When the mower meets a tree, this part takes 200 N backward and passes it to the body shell. Datum: x forward from the rear axle, y from the middle, z from the ground, in mm.

It hangs under the shell's front rim, which lies at z 75 out to y 64, at 91 from y 73 to 114, and at 140 from y 134 outward. Six tongues, 2.4 thick and 6 long, point down from the rim at (406, ±40), (402, ±94) and (406, ±199), and are 30, 22 and 12 wide. Four bosses for 4.2 screws, at x 389, y ±188 and ±210, end 2 above the rim. Tongues and bosses lean 15° forward at the top.

Behind it, each caster's arm has a head of 19 radius at (348, ±209). Below z 102 the caster swings within 77 of that axis. The shell moves 12 any way against them, and turns 1.5° either way about an upright axis at (112, 0). Black, outdoors.

The screws point upward and are poor at taking a backward push, so the tongues take it. They stand in slots with 0.1 mm of play in front and behind. All six together are 128 mm wide, and 200 N on them is 0.7 MPa in shear. A blow at one corner loads fewer of them.

The section is an angle with 4 mm walls: a front skirt, and a ledge that follows the rim's steps. Black ASA stands the sun, and the mould opens along the same 15° lean, so slots and screw seats need no slides. Raised pads meet the shell's bosses, and the screw heads are sunk from below.

Beyond y 158 the skirt ends at z 112, so the casters swing beneath it. Behind, the ledge is cut back to x 384.9 at the arms' heads. That leaves 17.9 mm. A ledge at x 382.5 would leave 15.5 mm, enough for the shell's 12 mm of travel alone. But a blow at a corner also turns the shell, and 1.5° brings the ledge 5.4 mm nearer there: 17.4 mm is needed, so that ledge would be 1.9 mm short and strike the arm's head. This one clears it by 0.5 mm.

The raised pads are cut to the same line, and the recesses for the screw heads open to the rear. The heads stand out 0.5 mm behind the ledge. The nearest, at y 210, still has 12.7 mm to the arm's head after the turn, against 12 mm of travel.

CAD program (build123d, mm):

```python
"""Bumper."""

import math
from build123d import *

BUMPER_COVE = 2
SHELL_TILT = 15  # the shell leaves its core up and forward, over the bulge of the nose
BUMPER_STEPS = [(0, 75), (64, 75), (73, 91), (114, 91), (134, 140), (260, 140)]  # y, z of the shell's front rim
BUMPER_SCREWS = [(389, 188), (389, 210)]
BUMPER_TONGUES = [(406.1, 40, 75, 3.6, 30), (401.7, 94, 91, 13.8, 22), (406.5, 199, 140, -2, 12)]  # x, y, z on the rim, turn, width
TONGUE_T, TONGUE_L, TONGUE_PLAY = 2.4, 6, 0.1
BUMPER_NOSE = [(430, 17), (425, 65), (416, 116), (405, 151)]
BUMPER_WING = [(405, 151), (419, 168), (426, 194), (420, 220), (408, 234), (393, 240)]
BUMPER_TAB_X = 435
BUMPER_WALL = 4
BUMPER_BACK = [(393, 240), (388, 224), (384.9, 219), (384.9, 178), (377, 166), (377, 105), (386, 72), (386, 0)]  # clears the arms' heads when the shell shifts and turns
BUMPER_FOOT = [(0, 66), (122, 66), (150, 96), (158, 112), (260, 112)]


def tan(degrees):
    return math.tan(math.radians(degrees))


def outline(points, plane=Plane.XY):
    """A flat face inside straight lines."""
    return plane * Face(Wire.make_polygon([Vector(*p) for p in points]))


def half_section(profile):
    """A flat face inside straight lines; a point's third number rounds its corner."""
    face = outline([point[:2] for point in profile])
    for r, z, radius in (point for point in profile if point[2:]):
        face = face.fillet_2d(radius, [face.vertices().sort_by_distance((r, z, 0))[0]])
    return face


def turned(profile, at=(0, 0, 0)):
    """A half section of (radius, z) points, revolved about z."""
    return Pos(*at) * Solid.revolve(Plane.XZ * half_section(profile), 360, Axis.Z)


def cone(d, z0, z1, draft=0, at=(0, 0)):
    """A round pin or boss, d across at z0, that narrows toward z1."""
    return turned([(0, z0), (d / 2, z0), (d / 2 - abs(z1 - z0) * tan(draft), z1), (0, z1)], (*at, 0))


def block(x0, x1, y0, y1, z0, z1):
    return Solid.make_box(abs(x1 - x0), abs(y1 - y0), abs(z1 - z0), Plane((min(x0, x1), min(y0, y1), min(z0, z1))))


def prism(points, plane, start, end):
    """An outline on a plane, drawn out along that plane's normal."""
    return Solid.extrude(outline(points, plane.offset(start)), plane.z_dir * (end - start))


def inset(points, by):
    """The corners of an anticlockwise outline whose sides have moved inward."""
    corners = []
    for before, here, after in zip(points[-1:] + points[:-1], points, points[1:] + points[:1]):
        u, v = (Vector(*here) - Vector(*before)).normalized(), (Vector(*after) - Vector(*here)).normalized()
        step = Vector(-u.Y - v.Y, u.X + v.X) * (by / (1 + u.dot(v)))
        corners.append((here[0] + step.X, here[1] + step.Y))
    return corners


def both_sides(shape):
    return [shape, shape.mirror(Plane.XZ)]


BUMPER_SEATS = [Pos(x, s * y, BUMPER_STEPS[-1][1]) * Rot(0, SHELL_TILT, 0) for x, y in BUMPER_SCREWS for s in (1, -1)]


def bumper_bed(drop=0):
    """All that lies under the shell's stepped front rim."""
    steps = [(-y, z) for y, z in BUMPER_STEPS[:0:-1]] + BUMPER_STEPS[1:]
    return prism(inset([(-260, 0), (260, 0), *steps[::-1]], drop), Plane.YZ, 335, 520)


def on_nose(x, z):
    """A place on the middle plane whose z leans 15 degrees forward, the way the mould opens."""
    return Pos(x, 0, z) * Rot(0, SHELL_TILT, 0)


def bumper_tongues(length=TONGUE_L, play=0):
    """Six tongues of the shell's rim stand in slots of the bumper, and take its blows."""
    tongues = []
    for x, y, z, turn, wide in BUMPER_TONGUES:
        corners = [(u * (TONGUE_T / 2 + play), v * (wide / 2 + 3 * play)) for u, v in ((-1, -1), (1, -1), (1, 1), (-1, 1))]
        root = Pos(x, y, z) * Rot(0, 0, turn) * outline(corners)
        tip = Pos(x - length * tan(SHELL_TILT), y, z - length) * Rot(0, 0, turn) * outline(inset(corners, length * tan(0.6)))
        tongues += both_sides(Solid.make_loft([root.outer_wire(), tip.outer_wire()], ruled=True))
    return tongues


def bumper_plan(depth=0):
    """The bumper's front, seen from above and drawn on backward."""
    with BuildSketch() as plan:
        with BuildLine():
            TangentArc((BUMPER_TAB_X - depth, 0), (BUMPER_NOSE[0][0] - depth, BUMPER_NOSE[0][1] - depth / 4), tangent=(0, 1))
            nose = [(x - depth, y) for x, y in BUMPER_NOSE]
            Spline((nose[0][0], nose[0][1] - depth / 4), *nose[1:-1], (nose[-1][0] - depth / 2, nose[-1][1] + depth / 6))
            wing = inset([(300, 151), *BUMPER_WING, (300, 250)], depth)[2:-1]
            Spline((nose[-1][0] - depth / 2, nose[-1][1] + depth / 6), *wing)
            Polyline(wing[-1], (345, wing[-1][1] + 4), (345, 0), (BUMPER_TAB_X - depth, 0))
        make_face()
        mirror(about=Plane.XZ)
    return Solid.extrude(plan.face(), (0, 0, 200))


def bumper_underside():
    """All that lies under the bumper's skirt, or behind its ledge."""
    foot = [(-y, z) for y, z in BUMPER_FOOT[:0:-1]] + BUMPER_FOOT[1:]
    back = [(x, -y) for x, y in BUMPER_BACK[:-1]] + BUMPER_BACK[::-1]
    return [prism([(-260, -1), (260, -1), *foot[::-1]], Plane.YZ, 330, 520), prism([(330, -260), (BUMPER_BACK[0][0], -260), *back, (BUMPER_BACK[0][0], 260), (330, 260)], Plane.XY, -1, 210)]


BUMPER_GATE = on_nose(BUMPER_TAB_X, BUMPER_FOOT[0][1] + 2.5)


def bumper_form(depth, radius):
    """Front and ledge, and the round between them: the outside at depth 0, the room at BUMPER_WALL."""
    with BuildPart() as form:
        add(bumper_plan(depth) & bumper_bed(depth))
        if depth:
            fillet([e for e in form.edges().filter_by(Axis.X) if e.center().Z > 70], radius + 1)  # under the steps
        fillet([e for e in form.edges() if e.bounding_box().min.Z > 70 and e.bounding_box().min.X > 390 and e.bounding_box().size.Y > 8], radius)
    return form.part


with BuildPart() as bumper:
    add(bumper_form(0, 2))
    add(bumper_form(BUMPER_WALL, BUMPER_COVE), mode=Mode.SUBTRACT)
    add([seat * cone(11, -2, 2, 2) for seat in BUMPER_SEATS])
    add(bumper_underside(), mode=Mode.SUBTRACT)  # trims the pads with the ledge
    add(BUMPER_GATE * block(0, 5, -20, 20, -5, 2), mode=Mode.SUBTRACT)  # a land for the gate
    add([seat * cone(9, -8, -1, 2) for seat in BUMPER_SEATS] + [seat * cone(4.5, -2, 3) for seat in BUMPER_SEATS], mode=Mode.SUBTRACT)
    add(bumper_tongues(BUMPER_WALL, TONGUE_PLAY), mode=Mode.SUBTRACT)

result = bumper.part
```
